Near the tip of a survey drone's wing, just outboard of the aileron, one rib holds the two skins to shape and closes off the stringers.

Measured aft from the leading edge, at this station:
- Symmetric section, 375 mm chord, about 38 mm thick outside; skins 0.7 mm.
- A 3 mm plywood web runs spanwise through the rib, its front face at 133 mm. The web is slotted from its upper edge to mid-height.
- Five stringers on each skin end against the rib's inner face, at 78, 138, 183, 228 and 273 mm. Each is 3 mm wide and reaches 6 mm in from the skin.
- The 4 mm plywood rear spar, just ahead of the aileron, also ends against the inner face and is glued to it, its front face at 283 mm.
- An 8 mm spruce rod lies inside the leading edge, its centre at 5 mm. It ends 3 mm short of the rib.
- The tip outboard lifts with about 15 N at 4 g.
- Bonded assembly, as light as is practical.
- Two per aircraft, 200 a year.

With only 15 N to carry, the rib's real work is to hold the outline and give ten stringer ends and the end of the rear spar something to be glued to. 3 mm plywood is enough, and a laser cuts the curve, slot and holes in one go.

The outline sits 0.88 mm inside the wing surface, which is the skin plus a 0.18 mm glue line. It stops 16 mm short of the trailing edge, where the section gets too thin to be of use. The blunt nose has the same 2 mm deep hollow that seats the leading-edge rod in the other ribs; the rod ends short of this one, so here the hollow does no work.

A 3.2 mm slot from the lower edge to mid-height crosses the web's own slot, so the two halves lock square. The stringers end here, so the edge has no notches for them.

Two long windows lighten the rib. They keep a band nearly 10 mm wide along each skin, so a 6 mm deep stringer lands wholly on wood. A 22 mm hole sits between the windows, and a smaller one behind them falls between two stringers.

CAD program (build123d, mm):

```python
"""Tip rib, as it stands in the left wing. x runs aft from the aircraft's nose, with the leading edge at x = 478; y runs up from the chord line, z outboard from the rib's inner face."""

from math import atan2, cos, degrees, hypot, radians, sqrt, tan
from build123d import *

SKIN_WALL = 0.7
BOND = 0.18
SPLIT = 0.09
SLOT_PLAY = 0.2
PLY = 3
THICK_PLY = 4
WING_LE = 478
WING_ROOT = 134
WING_TIP = 1300
ROOT_CHORD, TE_SWEEP, THICKNESS, TE_HALF = 412, 2, 0.1, 1.2
TIP_ROUND, TIP_RAKE = 100, 185
NACELLE_X = 358
NACELLE_COVER = (122, 488, 586)
SPAR_Y = 592
SPAR_D = 27
SPAR_LENGTH = 732
WEB_Y = 611
RIBS = {"Inner rib": 280, "Break rib": 514, "Servo rib": 700, "Spar end rib": 860, "Outer rib": 1030, "Tip rib": 1203}
TENONED_RIBS = ("Servo rib", "Spar end rib", "Outer rib")
NOSE_ROD = 8
WING_EDGE = (14, 2.5)
NOSE_ROD_Y, BAYS_FROM = WING_LE + SKIN_WALL + BOND + NOSE_ROD / 2, WING_ROOT + THICK_PLY
STRINGER, STRINGER_PITCH, NOSE_STRINGER_Y = (3, 6), 45, 556
STRINGER_Y = [WEB_Y + PLY + STRINGER[0] / 2 + 0.15 + k * STRINGER_PITCH for k in range(5)]
INNER_BAYS, PAST_NACELLE = RIBS["Break rib"] - BAYS_FROM, NACELLE_X + NACELLE_COVER[0] / 2 + 7
STRINGERS = {  # length, and the side, station and inner end of each; they stop short of the nacelle and the servo bay
    "Long stringer": (RIBS["Tip rib"] - BAYS_FROM, [(side, STRINGER_Y[k], BAYS_FROM) for side, k in ((1, 0), (-1, 0), (1, 1), (1, 2), (1, 3), (-1, 3))]),
    "Middle stringer": (RIBS["Servo rib"] - BAYS_FROM, [(-1, y, BAYS_FROM) for y in STRINGER_Y[1:3]]),
    "Short stringer": (INNER_BAYS, [(side, STRINGER_Y[4], BAYS_FROM) for side in (1, -1)] + [(-1, y, RIBS["Tip rib"] - INNER_BAYS) for y in STRINGER_Y[1:3]]),
    "Inner nose stringer": (RIBS["Inner rib"] - BAYS_FROM, [(side, NOSE_STRINGER_Y, BAYS_FROM) for side in (1, -1)]),
    "Outer nose stringer": (RIBS["Tip rib"] - PAST_NACELLE, [(side, NOSE_STRINGER_Y, PAST_NACELLE) for side in (1, -1)]),
}
SURFACE_CHORD = 78
REAR_SPAR_V = -9.5
UP = (0, 0, 1)


def steps(a, b, count):
    return [a + (b - a) * k / count for k in range(count + 1)]


def beside(curve, k, inset):
    """The point of a plane curve at k, moved to its right."""
    (u, v), (u0, v0), (u1, v1) = curve(k), curve(k - 1e-4), curve(k + 1e-4)
    run = hypot(u1 - u0, v1 - v0)
    return u + inset * (v1 - v0) / run, v - inset * (u1 - u0) / run


def solve(f, a, b):
    rising = f(a) < 0
    for _ in range(30):
        a, b = ((a + b) / 2, b) if (f((a + b) / 2) < 0) == rising else (a, (a + b) / 2)
    return a


def through(points):
    return Edge.make_spline([Vector(*p) for p in points], parameters=list(range(len(points))))


def lines(*points):
    return [Edge.make_line(a, b) for a, b in zip(points, points[1:]) if (Vector(a) - Vector(b)).length > 1e-6]


def patch(x, y):
    return Face(Wire.make_polygon([(x[0], y[0]), (x[1], y[0]), (x[1], y[1]), (x[0], y[1])]))


def facing_up(wire):
    face = Face(wire)
    return face if face.normal_at().Z > 0 else -face


def paired(points, flip):
    """A flat face between a curve and its mirror image."""
    other = [flip(*p) for p in points]
    return facing_up(Wire([through(points), *lines(points[-1], other[-1]), through(other[::-1]), *lines(other[0], points[0])]))


def foil_height(k, half):
    """NACA four-digit thickness at k squared of the chord, with a blunt trailing edge."""
    return 10 * half * (0.2969 * k - 0.126 * k ** 2 - 0.3516 * k ** 4 + 0.2843 * k ** 6 - 0.1036 * k ** 8) + (TE_HALF - SKIN_WALL) * k * k


def foil_point(foil, k, inset):
    """(y, height) on a section (leading edge, chord, half thickness)."""
    lead, chord, half = foil
    return beside(lambda k: (lead + SKIN_WALL + (chord - 2 * SKIN_WALL) * k * k, foil_height(k, half - SKIN_WALL)), k, inset - SKIN_WALL)


def foil_k(foil, y, inset):
    return solve(lambda k: foil_point(foil, k, inset)[0] - y, 0, 1.1)


def foil_at(foil, y, inset=0.0):
    return foil_point(foil, foil_k(foil, y, inset), inset)[1]


def rounding(s, tip, length):
    """1 inboard of a tip, falling on a quarter ellipse towards it."""
    return sqrt(1 - (max(s - tip + length, 0) / length * 0.985) ** 2)


def wing_te(x):
    return WING_LE + ROOT_CHORD - (x - WING_ROOT) * tan(radians(TE_SWEEP))


def wing_foil(x):
    f = rounding(x, WING_TIP, TIP_ROUND)
    lead = WING_LE + TIP_RAKE * (1 - f)
    return lead, wing_te(x) - lead, SKIN_WALL + ((wing_te(x) - WING_LE) * THICKNESS / 2 - SKIN_WALL) * f ** 0.7


def at(place, x=0.0, y=0.0, z=0.0):
    return (place * Pos(x, y, z)).position


def way(place, x=0.0, y=0.0, z=0.0):
    return at(place, x, y, z) - place.position


def on_wing(x, y, side=1):
    """A plane that touches side A (1) or B (-1) of a panel, with its normal outward."""
    foil = wing_foil(x)
    return Plane((x, y, side * foil_at(foil, y)), z_dir=(0, foil_at(foil, y - 0.5) - foil_at(foil, y + 0.5), side))


def stringer_place(side, y, start, length):
    """The inner end of a stringer's face that lies on the skin, with x along it and z outward."""
    a, b = (Vector(x, y, side * foil_at(wing_foil(x), y, SKIN_WALL + SPLIT)) for x in (start, start + length))
    along, out = (b - a).normalized(), on_wing(start + length / 2, y, side).z_dir
    return Plane(a, along, out - along * out.dot(along)).location


def stringer_places(name):
    length, runs = STRINGERS[name]
    return [stringer_place(*run, length) for run in runs]


def rib_face(foil, x, thickness, end, wall=SKIN_WALL, nose=3):
    """A rib that fits between the skins at x, from a blunt nose back to end."""
    foils = foil(x), foil(x + thickness)
    start = max(f[0] for f in foils) + nose
    return paired([(y, min(foil_at(f, y, wall + BOND) for f in foils)) for y in (start + (end - start) * t * (0.25 + 0.75 * t) for t in steps(0, 1, 18))], lambda y, h: (y, -h))


def rib_window(foil, start, end, band=5.5):
    """A lightening hole with round ends."""
    front, back = (foil_at(foil, y) - band for y in (start + 8, end - 5))
    top = [(y, foil_at(foil, y) - band) for y in steps(start + front, end - back, 4)]
    low = [(y, -h) for y, h in top]
    return facing_up(Wire([through(top), Edge.make_three_point_arc(top[-1], (end, 0), low[-1]), through(low[::-1]), Edge.make_three_point_arc(low[0], (start, 0), top[0])]))


def rear_spar_y(x):
    """The front face of the wing's rear spar."""
    return wing_te(x) - SURFACE_CHORD + (REAR_SPAR_V - THICK_PLY) / cos(radians(TE_SWEEP))


def stringer_notches(x):
    """For the stringers that pass through the rib at x."""
    notch = patch((-(STRINGER[0] + SLOT_PLAY) / 2, (STRINGER[0] + SLOT_PLAY) / 2), (-STRINGER[1] - SLOT_PLAY / 2, 3))
    places = [place * Pos(x - place.position.X, 0, 0) for name, (length, _) in STRINGERS.items() for place in stringer_places(name) if 0 < x - place.position.X < length - 1]
    return [Location((place.position.Y, place.position.Z), degrees(atan2(-way(place, *UP).Y, way(place, *UP).Z))) * notch for place in places]


name = "Tip rib"

x, short = RIBS[name], name in TENONED_RIBS
foil, end = wing_foil(x), rear_spar_y(x + PLY) if short else wing_te(x) - WING_EDGE[0] - 2
with BuildPart() as rib:
    with BuildSketch():
        add(rib_face(wing_foil, x, PLY, end, nose=NOSE_ROD - 1.5))
        if short:
            add(patch((end - 1, end + THICK_PLY - 0.5), (-3, 3)))
        for span in ((502, 572), (626, 696)):
            add(rib_window(foil, *span, STRINGER[1] + 4.5), mode=Mode.SUBTRACT)
        add([patch((WEB_Y - SLOT_PLAY / 2, WEB_Y + PLY + SLOT_PLAY / 2), (-30, 0)), *stringer_notches(x)], mode=Mode.SUBTRACT)
        between = sum(STRINGER_Y[2:4]) / 2
        for y, d in ((SPAR_Y, SPAR_D + 0.2 if x < WING_ROOT + SPAR_LENGTH else 22), (NOSE_ROD_Y, NOSE_ROD + 0.2), (between, round(2 * foil_at(foil, between)) - 11)):
            with Locations((y, 0)):
                Circle(d / 2, mode=Mode.SUBTRACT)
    extrude(amount=PLY)

result = rib.part
```
